Two of these blades make one clockwise rotor of a small quadcopter, seen from above. Each swings freely on a vertical shoulder screw, 4.75 mm from the rotor's axis, so that it can fold back over the arm. The shoulder is 2.6 mm across and 4.1 mm long, held to ±0.055 mm, and stands on the flat top of the motor. The head is 4.2 mm across and 1.3 mm high. The screw must never clamp the blade.

In hover a blade lifts 0.26 N at 6,600 rpm, and at full throttle 0.46 N at 8,850 rpm. Nothing may reach beyond 70 mm from the rotor's axis, where the body begins. The arm lies 3 mm below the motor's top. Blades strike walls and branches. With four in each aircraft, 400,000 are needed a year.

Striking branches calls for a tough plastic, and the screw and the tip for one that hardly grows in the wet, so the blade is nylon 12, moulded with the parting along its camber.

It uses the room it has: the tip comes to 69.5 mm from the rotor's axis. The chord is widest, 17.4 mm, at 25 mm from the pivot. The pitch falls from about 17° near the root to 8° at the tip, where the air comes faster. Thickness drops from 1.6 to 0.75 mm, and the edges keep 0.55 mm so that the melt fills them.

At full speed the blade pulls with about 0.00074 kg × 0.035 m × (927 rad/s)² = 22 N. Over some 8 mm² beside the eye this is 3 MPa.

The eye is 6.3 mm across and 5.3 mm high, with the screw's head sunk in it. Its seat is 3.97 mm long, held to ±0.04 mm. That leaves 0.13 mm of float, and 0.035 mm at the worst limits, while the nylon is dry.

Soaked, nylon 12 grows by 0.5% at most: 0.02 mm at the seat, which leaves 0.015 mm of float at the worst limits, and 0.3 mm at the tip, which stays within 69.9 mm. Nylon 6 is tough too, but grows by about 2.5%. Its seat would gain 0.10 mm, so at the worst limits the screw would clamp the blade, 0.065 mm short of room, and its tip would come to 71.1 mm, past the 70 mm allowed.

The model, in build123d:

```python
"""Blade A, moulded in nylon 12. The origin lies on the pivot, at the top of the eye; z points up, and the blade runs along +x, away from the rotor's axis."""

import math
from functools import cache
from build123d import *

SNUG = 0.1  # the screw's head stands this far above the eye of a blade that rests on the motor
EYE_D = 6.3
EYE_H = 5.3
BLADE_ROWS = [(1.2, 2.5, -1.3, -2.5, -2.1, 1.6), (6, 4.3, -1, -5.1, -3.4, 1.4), (11, 5.5, -0.8, -7.7, -4.7, 1.25), (17, 6, -0.9, -9.7, -5.7, 1.15), (25, 5.7, -1.4, -11, -6.2, 1.05),
              (35, 4.8, -2.2, -11.3, -6.2, 1), (46, 3.4, -3, -10.5, -5.9, 0.95), (56, 1.9, -3.8, -8.7, -5.5, 0.85), (64.5, 0.3, -4.3, -5.9, -5.2, 0.75)]
CAMBER, BLADE_EDGE = 0.05, 0.55  # the edges keep a land that the melt fills
PIN_HEAD = 4.2
PIN_HEAD_H = 1.3
PIN_SHOULDER = 2.6
EYE_FLOAT = 0.13  # between the motor's top and the screw's head, which holds a resting blade's tip up, clear of the arm


def slope(degrees):
    return math.tan(math.radians(degrees))


def peg(u, v, start, end, d, lean=0, plane=Plane.XY):
    """A round peg or hole that is d across at its end, and wider by the draft toward its start."""
    root = Plane(plane.from_local_coords((u, v, start)), x_dir=plane.x_dir, z_dir=plane.z_dir * math.copysign(1, end - start))
    length = abs(end - start)
    return Solid.make_cone(d / 2 + length * slope(lean), d / 2, length, root) if lean else Solid.make_cylinder(d / 2, length, root)


def blade_line(row, share, side=0):
    """A point of the camber line, or of the upper (1) or lower (-1) face, at a share of the chord. Blade A leads toward -y."""
    x, lead_y, lead_z, trail_y, trail_z, thick = row
    chord, arch = lead_y - trail_y, 4 * share * (1 - share)
    return x, -(lead_y - chord * share), lead_z + (trail_z - lead_z) * share + CAMBER * chord * arch + side * (BLADE_EDGE + (thick - BLADE_EDGE) * arch) / 2


def blade_section(row):
    shares = (0, 0.25, 0.5, 0.75, 1)
    with BuildLine() as line:
        upper = Spline(*(blade_line(row, k, 1) for k in shares))
        lower = Spline(*(blade_line(row, k, -1) for k in shares))
        Line(upper @ 0, lower @ 0)
        Line(upper @ 1, lower @ 1)
    return Face(line.wire())


@cache
def make_blade_a():
    with BuildPart() as blade:
        loft([blade_section(row) for row in BLADE_ROWS])
        with BuildSketch(Plane.XZ):
            Polygon((0, 0), (EYE_D / 2 - 0.4, 0), (EYE_D / 2, -0.4), (EYE_D / 2, -3.1), (2.7, -3.3), (2.6, -EYE_H), (0, -EYE_H), align=None)
        revolve(axis=Axis.Z)
        add([peg(0, 0, 1, SNUG - PIN_HEAD_H - EYE_FLOAT, PIN_HEAD + 0.3), peg(0, 0, 1, -EYE_H - 1, PIN_SHOULDER + 0.15)], mode=Mode.SUBTRACT)
    return blade.part


result = make_blade_a()
```
